Each leg of a spraying drone joins its skid at a right angle; both are aluminium tubes, 18 mm outside with 2 mm walls. Measured from the crossing of their axes, the leg's end rests on the skid at 9 mm, a foam cushion begins 19 mm along the skid, and the ground lies 18 mm below. The skid has a 3.2 mm cross hole at the crossing, square to both tubes. A hard landing puts 132 N upward on each leg, which leans 20 degrees, and the joint must neither slide nor pull apart. It gets mud and pesticide, and must come apart for repair. We need 12,000 a year.

The leg stands directly on the skid, so this joint only has to hold the tubes together and take the sideways share, 132 x sin 20 = 45 N. A moulded clamp in PA6-GF30 does that without welding.

Two bores of 18.25 mm cross in one piece, with walls of about 3 mm. The skid's seat is 30 mm long, which leaves 4 mm to the cushion. The leg's seat rises to 35 mm and grips 26 mm of tube.

One slit, 1.6 mm wide, runs down through the leg's seat into the skid's. Two M3 screws, 13 mm either side of the leg's axis, close it. Brass inserts take their threads, so the clamp can be reopened. A third screw passes through the skid's cross hole, so the skid cannot slide even if the grip relaxes. The tool parts through the slit.

CAD program (FreeCAD, mm):

```python
"""Skid tee."""

import math
import FreeCAD as App
import Part
from FreeCAD import Vector

SIDES = (1, -1)
X, Y, Z = Vector(1, 0, 0), Vector(0, 1, 0), Vector(0, 0, 1)
LEG_D = 18
CLAMP_D, SLIT = 24.6, 1.6
CLAMP_BORE = LEG_D + 0.25  # slides on; the screws close about a quarter of the slit to grip
PINCH_X, PINCH_HALF, PINCH_BOSS = 13, 7.5, 8
PINCH_INSERT = (4, 5)  # brass, drawn against a shoulder in the far boss
TEE_HALF, TEE_H, TEE_PINCH, TEE_PAD = 15, 35, 28, 12.5
CHAMFER = 0.6


def tan(angle):
    return math.tan(math.radians(angle))


def pin(at, way, d, length, draft=0, seam=Z):
    """A boss or hole of diameter d at its start; it narrows by the draft. Its seam line lies on the side given."""
    if draft:
        solid = Part.makeCone(d / 2, d / 2 - length * tan(draft), length)
    else:
        solid = Part.makeCylinder(d / 2, length)
    solid.Placement = App.Placement(Vector(at), App.Rotation(seam, way.cross(seam), way, "ZXY"))
    return solid


def pinch_hole(at, way):
    """A pinch screw's hole through both bosses; its insert sits at the far end."""
    far = Vector(at) + way * PINCH_HALF
    start = far + way * 3
    return pin(start, -way, 3.4, 2 * PINCH_HALF + 6).fuse(pin(start, -way, PINCH_INSERT[0], PINCH_INSERT[1] + 3))


tee = pin(Y * -TEE_HALF, Y, CLAMP_D, 2 * TEE_HALF)
parts = [pin((0, 0, 0), Z, CLAMP_D - 0.6, TEE_H, seam=Y)]
parts += [pin((0, sy * PINCH_X, TEE_PINCH), X * sx, PINCH_BOSS, PINCH_HALF, 1, Y * -sy) for sx in SIDES for sy in SIDES]
parts.append(Part.makeBox(6, 2 * TEE_HALF, TEE_H, Vector(-3, -TEE_HALF, 0)))
parts += [pin((0, 0, 0), X * side, PINCH_BOSS, TEE_PAD, 1) for side in SIDES]
tee = tee.multiFuse(parts).removeSplitter()

# the two bores, with their mouths chamfered
tee = tee.cut(pin(Y * -TEE_HALF, Y, CLAMP_BORE, 2 * TEE_HALF))
tee = tee.cut(pin(Z * 5, Z, CLAMP_BORE, TEE_H, seam=Y))
for side in SIDES:
    tee = tee.cut(pin(Y * (side * TEE_HALF), Y * -side, CLAMP_BORE + 2 * CHAMFER, CHAMFER, 45))
tee = tee.cut(pin(Z * TEE_H, -Z, CLAMP_BORE + 2 * CHAMFER, CHAMFER, 45, Y))

tee = tee.cut(Part.makeBox(SLIT, 40, TEE_H, Vector(-SLIT / 2, -20, 0)))
tee = tee.cut(pin(X * -TEE_PAD, X, 3.4, 2 * TEE_PAD))
for side in SIDES:
    tee = tee.cut(pinch_hole((0, side * PINCH_X, TEE_PINCH), -X))

result = tee.removeSplitter()
Part.show(result)
```
